A drag chain feeds a vertical ram from the side of its carriage. Its standing run needs an anchor and a guide. Datum on the carriage's side face: y from the ram's axis, positive to the left as one looks at the face, z up from the face's mid-height (mm).

- Side face: M5 threads at y = -37 and 55, z = 16 and 84. The face ends at z = 140.
- Chain: 46 wide, 36 deep, centred at y = 4. Its back lies 64 out from the face.
- Chain anchor: M4 inserts in its back at y = -14 and 22, z = 2 and 20. Its first pivot is at z = 74.
- Guide the run on its back and both sides for at least 300 above that pivot.
- Above the face, the ram's head passes 15 inside the face's plane.
- Cables enter from below.
- Load: about 1.5 kg of chain and cable, at 5 m/s² in any direction.
- Oil mist. 200 a year.

The load is only some 20 N, but the chain stands 64 mm off its support. A hat section bridges that distance in one piece: a back for the chain, two sides as guides, and two feet on the carriage. It is laser-cut from 2 mm 5052-H32, which bends without cracking, then folded four times and painted.

It is 405 mm long and runs from z = -10 to 395, which guides the chain for 321 mm above its pivot. Inside it is 63 mm wide, so the 46 mm chain runs freely. The depth of 66 mm is the chain's 64 mm plus the sheet.

The feet are 104 mm long and exist only where the M5 screws are. Above them the sides end 4 mm short of the carriage's plane, which leaves 19 mm to the passing ram. Both ends are open for the cables and the chain.

The part in CadQuery (millimetres):

```python
"""Chain channel.

x runs up from its lower end (the brief's z = -10). y runs from its middle (the brief's y = 9), against the brief's y.
z runs from the outside of its back towards the carriage, whose face is at z = 66.
"""

import cadquery as cq

CLEARANCE = {3: 3.4, 4: 4.5, 5: 5.5, 6: 6.6, 8: 9, 10: 11, 16: 17}
GUIDE_H = 28
BEAM_Z = 275
RAIL_SEAT = 60
RAM = 90
SADDLE_T = 15
SADDLE_Z = BEAM_Z + RAIL_SEAT + GUIDE_H
FLOOR_T = 20
FLOOR_Z = SADDLE_Z + SADDLE_T
BOX_H = 280
WALL_T = 15
GUSSET_T = 12
BOX_MID = FLOOR_Z + FLOOR_T + BOX_H / 2
BOX_IN = RAM / 2 + GUIDE_H
BOX_OUT = BOX_IN + WALL_T
BOX_W = 2 * (BOX_OUT + GUSSET_T)
Z_CHAIN = dict(pitch=44, high=36, wide=46, inner=30, radius=48, links=25, cap=12, end=80, teeth=(-6, 6),
               span=155, guided=352, lean=2, slack=(108, 180), taut=(104, 153))
Z_ANCHOR_SCREWS = [(Z_CHAIN["end"] - back, s * 18) for back in (26, 8) for s in (-1, 1)]  # from the end pivot
SHEET = 2
Z_CHAIN_X = -146
Z_CHAIN_Y = 4
Z_CHAIN_FIXED = 612
CHANNEL_Y, CHANNEL_Z, CHANNEL_L, CHANNEL_W, CHANNEL_FEET_W, CHANNEL_FOOT = 9, 528, 405, 67, 108, (8, 112)
CHANNEL_DEEP = -Z_CHAIN_X + Z_CHAIN["high"] / 2 + SHEET - BOX_W / 2
CHANNEL_SCREWS = [(CHANNEL_Y + y, z) for y in (-46, 46) for z in (16, 84)]  # in the carriage's side face, as in the brief


def both_sides(half):
    """A whole outline from one half, mirrored in its first coordinate."""
    return half + [(-x, y) for x, y in reversed(half)]


def at_bend(edge):
    """Whether a lengthwise edge is at a bend, not at the rim of a foot."""
    return abs(edge.Center().y) < CHANNEL_W / 2 + SHEET


CHANNEL_INSIDE = both_sides([
    (-CHANNEL_FEET_W / 2, CHANNEL_DEEP),
    (SHEET - CHANNEL_W / 2, CHANNEL_DEEP),
    (SHEET - CHANNEL_W / 2, SHEET),
])
CHANNEL_OUTSIDE = both_sides([
    (CHANNEL_FEET_W / 2, CHANNEL_DEEP - SHEET),
    (CHANNEL_W / 2, CHANNEL_DEEP - SHEET),
    (CHANNEL_W / 2, 0),
])
CHANNEL_FOOT_HOLES = [(BOX_MID + z - CHANNEL_Z, y - CHANNEL_Y) for y, z in CHANNEL_SCREWS]
CHANNEL_CHAIN_HOLES = [(Z_CHAIN_FIXED - CHANNEL_Z - x, CHANNEL_Y - Z_CHAIN_Y + y) for x, y in Z_ANCHOR_SCREWS]

channel = cq.Workplane("YZ").polyline(CHANNEL_INSIDE + CHANNEL_OUTSIDE).close().extrude(CHANNEL_L)
# inner, then outer radii of the bends
channel = channel.edges("|X exc (>Z or <Z)").filter(at_bend).fillet(SHEET)
channel = channel.edges("|X and (>Z or <Z)").filter(at_bend).fillet(2 * SHEET)

for x0, x1 in ((0, CHANNEL_FOOT[0]), (CHANNEL_FOOT[1], CHANNEL_L)):  # feet only around their screws
    channel = channel.cut(
        cq.Workplane("XY", origin=(x0, 0, CHANNEL_DEEP - 2 * SHEET))
        .box(x1 - x0, CHANNEL_FEET_W, 2 * SHEET, centered=(False, True, False))
    )

channel = (
    channel
    .copyWorkplane(cq.Workplane("XY", origin=(0, 0, CHANNEL_DEEP)))
    .pushPoints(CHANNEL_FOOT_HOLES)
    .hole(CLEARANCE[5])
    .copyWorkplane(cq.Workplane("XY", origin=(0, 0, SHEET)))
    .pushPoints(CHANNEL_CHAIN_HOLES)
    .hole(CLEARANCE[4])
)

result = channel
```
